Ten times a year we need the upper half of a steering column for a submerged cart. It stands on the column's foot, whose shoulder is the datum and whose 65.9 mm spigot rises 4 mm into it. A hydraulic motor 60 mm across stands inside, up to 83 mm above the datum, and must draw out upward together with the 62 mm carrier that is bolted under it. A plastic bush with a 78.5 mm bore guides the column from 74 to 88 mm, with up to 600 N sideways. The handle lands at 89.3 mm and is held there by four M5 x 12 screws through 3.4 mm of plate, set at 45° and 115° to either side of straight ahead, clear of the motor.

Only the top of this tube works hard, so only the top is thick. It is turned from 316 hollow bar, 89.3 mm long.

The lower part is 70 mm outside and 66 inside, to fit over the foot's spigot for welding. At 600 N, 80 mm up, its section modulus of 7,060 mm³ sees just 7 MPa, so a 2 mm wall is plenty.

Above 74.3 mm a rim of 78 mm outside and 63 inside forms the journal for the bush, and still lets the motor pass with its 62 mm carrier, which has 0.5 mm to spare all round. Its 7.5 mm of wall has room for the handle's screws: four M5 holes on a radius of 35.25 mm, midway through the wall, tapped 10 mm deep in 12 mm drillings. Cones inside and outside lead from the thin wall to the rim, which avoids a sharp step.

The model, in build123d:

```python
"""Turning tube. Its thick rim is the upper journal, and takes the four screws of the handle."""

from build123d import *

SLEEVE_L = 133
BUSH_FLANGE_T = 2.5
JOURNAL_D = 78
JOURNAL_L = 15
END_FLOAT = 0.8
COLLAR_Z = 93.5
MOTOR_WELL_D = 63
TUBE_D = 70
TUBE_BORE = 66
TUBE_Z = 143
SLEEVE_Z = COLLAR_Z + BUSH_FLANGE_T
STRAP_Z = SLEEVE_Z + SLEEVE_L + BUSH_FLANGE_T + END_FLOAT
TUBE_L = STRAP_Z - TUBE_Z
STRAP_SCREW_ANGLES = (45, 115, -115, -45)
STRAP_SCREW_R = (JOURNAL_D + MOTOR_WELL_D) / 4
STRAP_THREAD = 10
STRAP_DRILL = 12


def contour(outside, inside=None):
    """The closed half section of a turned piece as (radius, z), its chamfers worked in."""
    inside = inside or [(0, outside[0][1]), (0, outside[-1][1])]
    corners = [*outside, *reversed(inside)]
    spots = [Vector(c[0] / 2, c[1]) for c in corners]
    points = []
    for k, (corner, spot) in enumerate(zip(corners, spots)):
        if len(corner) == 3:
            points += [spot + (spots[n % len(spots)] - spot).normalized() * corner[2] for n in (k - 1, k + 1)]
        else:
            points.append(spot)
    return [(p.X, p.Y) for p in points]


def outline(points, plane=Plane.XY, corner=0):
    with BuildSketch(plane) as sketch:
        with BuildLine():
            Polyline(*points, close=True)
        make_face()
        if corner:
            fillet(sketch.vertices(), corner)
    return sketch.sketch


def half_section(outside, inside=None, plane=Plane.XZ):
    return outline(contour(outside, inside), plane)


def turned_by(point, degrees):
    spot = Vector(*point).rotate(Axis.Z, degrees)
    return spot.X, spot.Y


RIM_Z = TUBE_L - JOURNAL_L
TURNING_TUBE = (
    [(TUBE_D, 0, 0.4), (TUBE_D, RIM_Z - 5), (JOURNAL_D, RIM_Z), (JOURNAL_D, TUBE_L, 0.5)],
    [(TUBE_BORE, 0, 0.4), (TUBE_BORE, RIM_Z - 3), (MOTOR_WELL_D, RIM_Z), (MOTOR_WELL_D, TUBE_L, 0.5)])
STRAP_SCREWS = [turned_by((STRAP_SCREW_R, 0), angle) for angle in STRAP_SCREW_ANGLES]

with BuildPart() as tube:
    revolve(half_section(*TURNING_TUBE), Axis.Z)
    with Locations(*((x, y, TUBE_L) for x, y in STRAP_SCREWS)):
        CounterBoreHole(4.2 / 2, 5 / 2, STRAP_THREAD, STRAP_DRILL)

result = tube.part
```
